- Presses an 8 mm cable onto a measuring wheel with 30 N, so that the wheel turns without slip as the cable runs out.
- Datum: the arm's pivot, an 8 mm pin between two cheeks 36 mm apart; x forward, z up.
- Measuring wheel: axis at (-30, -68), 72 mm tread between rims of 80 mm.
- Pressing roller: 24 mm across, 14 mm wide, 6.2 mm bore, on a 6 x 32 pin; it belongs at (-30, -12).
- Spring: 9.6 mm outside, 45 mm free, 2.5 N/mm; its upper seat is at (-30, 39.5).
- The roller must give way by 5 mm for dirt or a splice, and stop 1 mm below its place when no cable is in.
- Stops: a slot in the block behind, from x = -63 to -52 and z = 0 to 18.
- Outdoors, wet cable; 150 a year.

The spring stands straight above the roller, so its force reaches the cable undiminished, with no lever ratio to allow for. A seat 1.5 mm deep at z = 6.5 leaves the spring 33 mm long: 12 mm x 2.5 N/mm = 30 N.

At such a small load, the neighbours set the sizes. The arm is milled from 6061 bar, 35.4 mm wide, with 0.3 mm of play to each cheek, so it can't skew on its pivot. The pivot hole is 8.2 mm. The roller runs in a pocket 14.6 mm wide, open below, with 1.5 mm of room above it and 5 mm of metal left under the spring. Its pin is pressed into a 6 mm hole through both sides.

The roller reaches 5 mm below the arm, and the arm stays more than 7 mm above the wheel's rims.

A tail 6 mm thick runs back to x = -58, into the slot. It meets the slot's floor when the arm has dropped by 2 degrees and its roof after 10 degrees of lift. That moves the roller 1 mm down and 5.4 mm up.

CAD program (CadQuery, mm):

```python
"""Pinch arm. In the side view: x forward, y up (the brief's z), z across from the arm's middle; the pivot is at (-22, 322). Its roller presses the tether on the measuring wheel."""

import cadquery as cq

PIN_D = 8
TETHER_D = 8
BLOCK_Y = 18
METER_AT = (-52, 254)
METER_D = 80
METER_TREAD = METER_D - 8
PINCH_D = 24
PINCH_W = 14
PINCH_PIVOT = (-22, 322)
PINCH_TAIL = (-80, 324, 330)
PINCH_AT = (METER_AT[0], METER_AT[1] + (METER_TREAD + PINCH_D) / 2 + TETHER_D)
PINCH_SPRING, PINCH_SPRING_Z = (1.2, 9.6, 33), PINCH_TAIL[2] - 1.5  # 45 long when free: 30 N on the tether

ROLLER_BORE = PIN_D + 0.2

(x, z), (tail, under, top), half, nose = PINCH_AT, PINCH_TAIL, BLOCK_Y - 0.3, PINCH_PIVOT[0] + 8

arm = (
    cq.Workplane("XY")
    .polyline([(tail, under), (x - 9, under), (x - 7, z - 7), (x + 6, z - 7), (nose, PINCH_PIVOT[1] - 6), (nose, top), (tail, top)])
    .close()
    .extrude(half, both=True)
    .edges(cq.selectors.NearestToPointSelector((x - 9, under, 0)))
    .fillet(4.2)
    .edges(cq.selectors.NearestToPointSelector((x - 7, z - 7, 0)))
    .fillet(5)
    .edges(cq.selectors.NearestToPointSelector((x + 6, z - 7, 0)))
    .fillet(6)
    .edges("|Z and >X")
    .fillet(6)
)

# Roller pocket, open at the bottom
pocket = (
    cq.Workplane("XZ", origin=(x + 1.5, z - 7, 0))
    .rect(31, PINCH_W + 0.6)
    .extrude(-(under - 0.5 - (z - 7)))
    .edges("|Y")
    .fillet(3.2)
)

# Spring seat in the top
seat = (
    cq.Workplane("XZ", origin=(x, top, 0))
    .circle((PINCH_SPRING[1] + 0.4) / 2)
    .extrude(top - PINCH_SPRING_Z)
)

# Pivot bore and roller pin hole
pins = (
    cq.Workplane("XY")
    .moveTo(*PINCH_PIVOT)
    .circle(ROLLER_BORE / 2)
    .moveTo(x, z)
    .circle(6 / 2)
    .extrude(half, both=True)
)

result = arm.cut(pocket).cut(seat).cut(pins)
```
